Two of these parts let a mobile robot charge when it backs onto its station, whose sprung pins press on them. Each sits in a plastic block on the robot's rear.

Requirements, measured from the block's outer face:
- The block's face is 140 × 20 mm; the two parts are centred 58 mm apart on it.
- Each seat lies 3 mm below the face, in a pocket 0.4 mm longer and higher than the part. The part must stand proud of the face but stay at least 5 mm behind the bumper, which reaches 12 mm out.
- Two M4 screws come from behind, 26 mm apart, and reach 4.2 mm past the seat.
- Midway between them an M4 stud, also from behind, reaches 4 mm past the seat and carries the current.
- 3 A at 54.6 V, with thousands of dockings and some sideways error.
- Nothing may stick out of the contact face.
- We need 600 a year.

Thickness comes first. At 4.76 mm, the screws' ends stay 0.56 mm inside the contact face, and the face stands 1.76 mm proud of the block, 10.2 mm behind the bumper.

Brass conducts well and takes a thread, so the stud screws straight into the contact and the current crosses metal only. Nickel plating keeps the rubbing face from tarnishing.

The outline is 44 × 14 mm with 4 mm corners, laser cut from sheet. The length gives the pins room for sideways error, yet leaves 14 mm between the two live parts. The height leaves 2.8 mm of block above and below. Three M4 holes in a row, 13 mm apart, are tapped right through, so either face can go outwards.

CAD program (FreeCAD, mm):

```python
"""Dock contact. Its back is z = 0 and lies on the seat, 3 mm below the block's outer face; z points out of the block."""

import FreeCAD as App
import Part
from FreeCAD import Vector

CONTACT = (44, 14, 4.76)
CONTACT_PITCH = 26


def rounded(width, length, radius, height):
    block = Part.makeBox(width, length, height, Vector(-width / 2, -length / 2, 0))
    corners = [e for e in block.Edges if abs(e.BoundBox.ZLength - height) < 1e-3]
    return block.makeFillet(radius, corners)


def bores(shape, spots, diameter, depth):
    """Holes that go in from z = 0 up to the depth."""
    return shape.cut([Part.makeCylinder(diameter / 2, depth, Vector(x, y, 0)) for x, y in spots])


CONTACT_HOLES = [(s * CONTACT_PITCH / 2, 0) for s in (-1, 1)]

contact = rounded(CONTACT[0], CONTACT[1], 4, CONTACT[2])
contact = bores(contact, CONTACT_HOLES + [(0, 0)], 4, CONTACT[2])

result = contact
Part.show(result)
```
